A small timing pulley drives the tilt shaft of a robot's wrist.

- Belt: HTD, 3 mm pitch, 6 mm wide. The motor's pulley has 24 teeth and flanges on both sides; the ratio is 1:1.
- Shaft: ground steel, 8.02 mm at the pulley's seat, which is the last 7 mm of the shaft.
- Next to it on the same axis, and turning at another speed, is a second pulley of the same diameter, 7 mm wide. The two belts' middles are 7.5 mm apart.
- Peak torque about 0.6 Nm, reversing, at up to 5,300 rpm.
- The pulley goes on before the shaft enters the wrist, and is never taken off.
- Enclosed and dry.
- 200 a year.

With 7.5 mm between the belts and 7 mm pulleys, only 0.5 mm is left between neighbours. There is no room for a flange or a hub with a set screw. The motor's pulley guides the belt, so this one is a plain toothed ring, 7 mm wide, with 24 grooves and a tip diameter of 22.16 mm.

That leaves a press fit to carry the torque. The bore is reamed to 8 mm for the 8.02 mm shaft. In steel this holds many times 0.6 Nm, even over so short a seat, and needs no key that would weaken an 8 mm shaft. Aluminium would grip less and loosen as it warms, so the pulley is C45.

It is turned, then the grooves are milled with sides that open by 7° and tips rounded to 0.3 mm. Tumbling takes off the burrs that would cut the belt, and blackening protects it without building up in the grooves.

The part in CadQuery (millimetres):

```python
"""A5 pulley."""

import math
import cadquery as cq

HTD3 = {"pitch": 3, "land": 0.38, "depth": 1.28, "root": 0.91, "tip": 0.3}
FLANK = 7  # degrees by which a groove's sides open
WRIST_BELT = {"form": HTD3, "width": 6, "driven": 24}
HK0810 = {"bore": 8}


def pitch_r(form, teeth):
    return teeth * form["pitch"] / (2 * math.pi)


def half_face(belt):
    return belt["width"] / 2 + 0.5


def tip_d(form, teeth):
    return round(2 * (pitch_r(form, teeth) - form["land"]), 2)


def toothed(form, teeth, half):
    """A pulley's outline: round-bottomed grooves whose sides open, with rounded tips between them."""
    r, lean = tip_d(form, teeth) / 2, math.radians(FLANK)
    root = r - form["depth"] + form["root"]
    foot = (root - math.sin(lean) * form["root"], math.cos(lean) * form["root"])
    mouth = (foot[0] + math.cos(lean) * form["depth"], foot[1] + math.sin(lean) * form["depth"])
    groove = (
        cq.Workplane("XY", origin=(0, 0, -half))
        .moveTo(*foot)
        .threePointArc((root - form["root"], 0), (foot[0], -foot[1]))
        .lineTo(mouth[0], -mouth[1])
        .lineTo(*mouth)
        .close()
        .extrude(2 * half)
        .val()
    )
    grooves = cq.Workplane("XY").polarArray(0, 0, 360, teeth).eachpoint(lambda loc: groove.moved(loc))
    return (
        cq.Workplane("XY", origin=(0, 0, -half))
        .circle(r)
        .extrude(2 * half)
        .cut(grooves)
        .edges("|Z")
        .filter(lambda e: math.hypot(e.Center().x, e.Center().y) > r - 0.01)
        .fillet(form["tip"])
    )


d, half, bore = tip_d(HTD3, WRIST_BELT["driven"]), half_face(WRIST_BELT), HK0810["bore"]
pulley = (
    cq.Workplane("XY", origin=(0, 0, -half))
    .circle(d / 2)
    .circle(bore / 2)
    .extrude(2 * half)
    .faces("|Z")
    .edges()
    .chamfer(0.4)
    .intersect(toothed(WRIST_BELT["form"], WRIST_BELT["driven"], half))
)

result = pulley
```
